A child switches the toy on by sliding this knob sideways with a fingertip, at about 2 N over 3 mm, and must not be able to pull it out. It works through a round-ended slot 13.8 by 7.7 mm in a 1.2 mm wall; measured inward from the wall's outer face, the switch's own face lies at 7.7 mm, and its slider, 3 mm square, stands 4.4 mm out from that face. The two posts that carry the switch, 4.6 mm across at its face and widening to 4.7 mm at the wall, stand behind the wall 19 mm apart along the slide, centred on the slot. Yearly need: 100,000.

To stay in without a fastener, the cap is put in from behind and has a flange wider than the slot is high: 9.6 mm against 7.7. Along the slide the flange is only 10.4 mm long, because at each end of the travel it must still pass the posts; 0.4 mm remains.

The knob, 10 by 7.2 mm with round ends, leaves the 3 mm of travel and 0.4 mm at each end of the slot. It stands 3.2 mm out of the wall, with its edge rounded by 1.6 mm for the fingertip.

Behind the flange a stem 5.8 mm square reaches down to 0.4 mm from the switch. Its socket is 3.1 mm square at the mouth and tapers by 0.6 degrees, so it slips over the slider easily and ends almost without play. The socket runs on into the knob, but alone it would leave 3.5 mm of solid ABS at each end, about three times the flange's 1.2 mm, which would sink. So each end has a pocket from behind, 4.2 mm deep from the flange's back, that takes up the 0.9 mm between the stem and an end wall of 1.2 mm. The thickest place is about 2.2 mm, beside the socket; that is still nearly twice the flange, and a faint sink may show on the knob's long sides. Moulded in ABS, it opens along one axis.

The model, in build123d:

```python
"""Switch cap."""

import math
from functools import cache
from build123d import *

WALL = 1.2
RIB_DRAFT = 0.6
SWITCH_Y = 39.2
SWITCH_KNOB = (10, 7.2)
SWITCH_FACE = 31.5
CAP_Y = SWITCH_Y - WALL - 1.35


def slope(degrees):
    return math.tan(math.radians(degrees))


def outline(points, grow=0.0):
    """A closed wire through corners (u, v) or (u, v, radius), moved outward by grow."""
    corners = [Vector(p[0], p[1]) for p in points]
    around = lambda items: zip(items[-1:] + items[:-1], items, items[1:] + items[:1])
    sense = math.copysign(1, sum(b.cross(c).Z for _, b, c in around(corners)))
    out = lambda a, b: (b - a).normalized().cross(Vector(0, 0, sense))
    moved = [b + (out(a, b) + out(b, c)) * (grow / (1 + out(a, b).dot(out(b, c)))) for a, b, c in around(corners)]
    bends = []
    for p, (a, b, c) in zip(points, around(moved)):
        if len(p) < 3:
            bends.append([b])
            continue
        back, on = (a - b).normalized(), (c - b).normalized()
        half = math.acos(back.dot(on)) / 2
        leg = min(p[2] / math.tan(half), 0.47 * (a - b).length, 0.47 * (c - b).length)
        bends.append([b + back * leg, b + (back + on).normalized() * (leg * (1 - math.sin(half)) / math.cos(half)), b + on * leg])
    edges = []
    for _, bend, following in around(bends):
        if len(bend) == 3:
            edges.append(Edge.make_three_point_arc(*bend))
        edges.append(Edge.make_line(bend[-1], following[0]))
    return Wire(edges)


def oblong(u0, u1, v0, v1, *radius):
    return [(u0, v0, *radius), (u1, v0, *radius), (u1, v1, *radius), (u0, v1, *radius)]


def across(axis, at):
    """The sketch plane square to an axis; u, v are y, z across x; x, z across y; x, y across z."""
    return {"x": Plane.YZ.offset(at), "y": Plane.XZ.offset(-at), "z": Plane.XY.offset(at)}[axis]


def prism(points, axis, start, end, draft=0.0, grow=0.0):
    """An outline drawn along an axis from start to end; it widens by its draft on the way."""
    if not draft:
        return Solid.extrude(Face(across(axis, start) * outline(points, grow)), across(axis, end).origin - across(axis, start).origin)
    spread = abs(end - start) * slope(draft)
    return Solid.make_loft([across(axis, start) * outline(points, grow), across(axis, end) * outline(points, grow + spread)], ruled=True)


@cache
def make_switch_cap():
    """Its flange lies behind the wall's slot and its socket takes the switch's slider. x runs along the slide; z points out of the wall, from the flange's back, 2.55 mm inside the wall's outer face."""
    with BuildPart() as cap:
        with BuildSketch():
            RectangleRounded(SWITCH_KNOB[0] + 0.4, SWITCH_KNOB[1] + 2.4, 2)
        extrude(amount=1.2)
        with BuildSketch(Plane.XY.offset(1.2)):
            SlotOverall(*SWITCH_KNOB)
        extrude(amount=4.6, taper=1)
        fillet(cap.edges().group_by(Axis.Z)[-1], 1.6)
        with BuildSketch():
            SlotOverall(*(size - 2 * WALL for size in SWITCH_KNOB))
        extrude(amount=4.2, taper=RIB_DRAFT, mode=Mode.SUBTRACT)  # the stem fills its middle and leaves a pocket at each end, against sink
        stem = SWITCH_FACE + 0.4 - CAP_Y
        add(prism(oblong(-2.95, 2.95, -2.95, 2.95, 1), "z", 4.4, stem, -RIB_DRAFT))  # rooted in the knob's top; 5.8 square at the flange's back
        add(prism(oblong(-1.55, 1.55, -1.55, 1.55), "z", stem, 4.2, -RIB_DRAFT), mode=Mode.SUBTRACT)
    return cap.part


result = make_switch_cap()
```
